A thin-shelled drone body needs a cross-frame near its nose, to hold the shells' shape against 250 Pa of air pressure. At this station the shells' inside is about 63 mm below the datum plane in the middle and flat at 57 mm above it, and curves in toward the sides. Two lengthwise frames, 3 mm thick with inner faces 50 mm either side of the centre, pass below, their top edges 23 mm under the datum. An equipment tray rests on those edges and ends against this piece. A receiver's lead must pass on the centre line 29 mm up, and two 6 mm power leads on the left. The shop builds 40 bodies a year.

The piece is flat, lightly loaded and shaped by the shells, so it is laser-cut from 3 mm plywood, with no tooling. Its edge follows both shells with room for glue and is trimmed straight under the flat deck. It ends 112 mm either side of the centre.

Two slots, 3.2 mm wide, open downward from the lengthwise frames' top edges. The bulkhead drops over these frames from above. The slots set its height and its place sideways, but they let it slide, twist and lean fore and aft, so it is held at its station with a square while the glue sets.

A 64 × 84 mm window in the middle passes the receiver's lead. A 56 × 53 mm window on each side gives the power leads their way, and both sides are alike. Struts 8 mm wide remain between the windows. The side windows stop 4 mm above the slots, so that the slots don't break into them.

The model, in CadQuery:

```python
"""Nose bulkhead, drawn lying flat: x points to the left from the centre, y up from the datum plane, z forward from the aft face."""

import math
import cadquery as cq

SIDES = (1, -1)  # left, right; or upper, lower
BOND = 0.1  # glue line
FIT = 0.2  # play of a tab in its slot
ROOT_Y, ROOT_LE, ROOT_TE = 180, 364, -84  # y, and x of the leading and trailing edge
TIP_Y, TIP_LE, TIP_TE = 940, -188, -380
EDGE = 0.85
FOIL = {1: (2.3, 4.4, 6.0, 6.8, 6.6, 5.2, 2.7), -1: (1.9, 3.2, 3.9, 4.3, 4.3, 3.7, 2.3)}
PLY = 3
ROW_STEP, SHELL = 30, 1
BODY_ROWS = {1: [(0, 613, -135, 35, 65, 87, 100, 98, 85, 66, 44),
                 (30, 603, -135, 32, 60, 81, 93, 91, 78, 59, 38),
                 (60, 571, -135, 30, 56, 75, 85, 81, 68, 49, 29),
                 (90, 523, -130, 28, 52, 69, 75, 69, 56, 39, 20),
                 (120, 465, -120, 24, 44, 58, 63, 57, 44, 29, 12),
                 (150, 408, -105, 17, 32, 43, 47, 43, 33, 20, 5)],
             -1: [(0, 613, -135, 25, 45, 57, 65, 79, 99, 104, 76),
                  (30, 603, -135, 23, 41, 53, 61, 74, 95, 101, 72),
                  (60, 571, -135, 21, 36, 47, 54, 64, 82, 89, 56),
                  (90, 523, -130, 17, 30, 39, 44, 49, 56, 54, 25),
                  (120, 465, -120, 14, 24, 30, 33, 35, 35, 28, 9),
                  (150, 408, -105, 11, 18, 23, 25, 25, 23, 16, 3)]}
DECK = 58
BELLY = 78
KEEL_Y = 50
NOSE_BULKHEAD_X = 440
TRAY_Z = -23


def curve(values):
    """The natural cubic spline through evenly spaced values, as a function of their index."""
    n = len(values) - 1
    bend = [0.0] * (n + 1)
    for _ in range(20):
        for i in range(1, n):
            bend[i] = (6 * (values[i - 1] - 2 * values[i] + values[i + 1]) - bend[i - 1] - bend[i + 1]) / 4

    def at(s):
        i = min(max(math.floor(s), 0), n - 1)
        b, a = s - i, i + 1 - s
        return a * values[i] + b * values[i + 1] + ((a ** 3 - a) * bend[i] + (b ** 3 - b) * bend[i + 1]) / 6
    return at


def wing_row(y, side):
    out = (y - ROOT_Y) / (TIP_Y - ROOT_Y)
    le, te = ROOT_LE + out * (TIP_LE - ROOT_LE), ROOT_TE + out * (TIP_TE - ROOT_TE)
    return le, te, *(EDGE + h * (le - te) / 100 for h in FOIL[side]), EDGE


def body_columns(side):
    half = [row[1:] for row in BODY_ROWS[side]] + [wing_row(ROOT_Y, side)]
    return [curve(column) for column in zip(*half[:0:-1], *half)]


BODY_COLUMNS = {side: body_columns(side) for side in SIDES}


def body_row(y, side):
    return tuple(column((y + ROOT_Y) / ROW_STEP) for column in BODY_COLUMNS[side])


def profile(y, side):
    le, te, *heights = body_row(y, side)
    height = curve([0, *heights])
    return lambda t: cq.Vector(le - (le - te) * t * t, y, height(8 * t))


def normal(y, side, t):
    across = profile(y + 0.1, side)(t) - profile(y - 0.1, side)(t)
    along = profile(y, side)
    return across.cross(along(t + 1e-4) - along(t - 1e-4)).normalized()


def spot(y, side, t, wall=0):
    """The point at t * t of the chord, on the surface or that far inside it."""
    n = normal(y, side, t)
    p = profile(y, side)(t) - cq.Vector(n.x, 0, n.z) * (wall / (n.x ** 2 + n.z ** 2))
    return cq.Vector(p.x + (wall if t == 1 else 0), y, side * p.z if t else 0)


def height(y, side, x, wall=0):
    low, high = 0, 1
    for _ in range(18):
        t = (low + high) / 2
        low, high = (t, high) if spot(y, side, t, wall).x > x else (low, t)
    return spot(y, side, low, wall).z


def bulkhead_outline(x, thick, half):
    """The flat outline that fits inside the body from x to x + thick."""
    wall = SHELL + 2 * BOND
    upper, lower = (
        [(y, min((height(y, side, at, wall) for at in (x, x + thick)), key=abs))
         for y in (half * k / 12 for k in range(-12, 13))]
        for side in SIDES
    )
    return (
        cq.Workplane("XY")
        .spline(upper, parameters=range(len(upper)))
        .lineTo(*lower[-1])
        .spline(lower[::-1], parameters=range(len(lower)))
        .close()
    )


INSIDE_DECK, INSIDE_BELLY = DECK - SHELL - BOND, SHELL + BOND - BELLY

x = NOSE_BULKHEAD_X
half = 112
windows = [(-32, 32, -40, 44), (40, 96, -19, 34), (-96, -40, -19, 34)]

inside = (
    cq.Workplane("XY")
    .box(2 * ROOT_Y, INSIDE_DECK - INSIDE_BELLY, PLY, centered=(True, False, False))
    .translate((0, INSIDE_BELLY, 0))
)

bulkhead = (
    bulkhead_outline(x, PLY, half)
    .extrude(PLY)
    .intersect(inside)
)

slots = (
    cq.Workplane("XY")
    .pushPoints([(side * (KEEL_Y + PLY / 2), TRAY_Z - 80 / 2) for side in SIDES])
    .rect(PLY + FIT, 80)
    .extrude(PLY)
)
bulkhead = bulkhead.cut(slots)

for y0, y1, z0, z1 in windows:
    window = (
        cq.Workplane("XY")
        .box(y1 - y0, z1 - z0, PLY, centered=False)
        .edges("|Z")
        .fillet(6)
        .translate((y0, z0, 0))
    )
    bulkhead = bulkhead.cut(window)

result = bulkhead
```
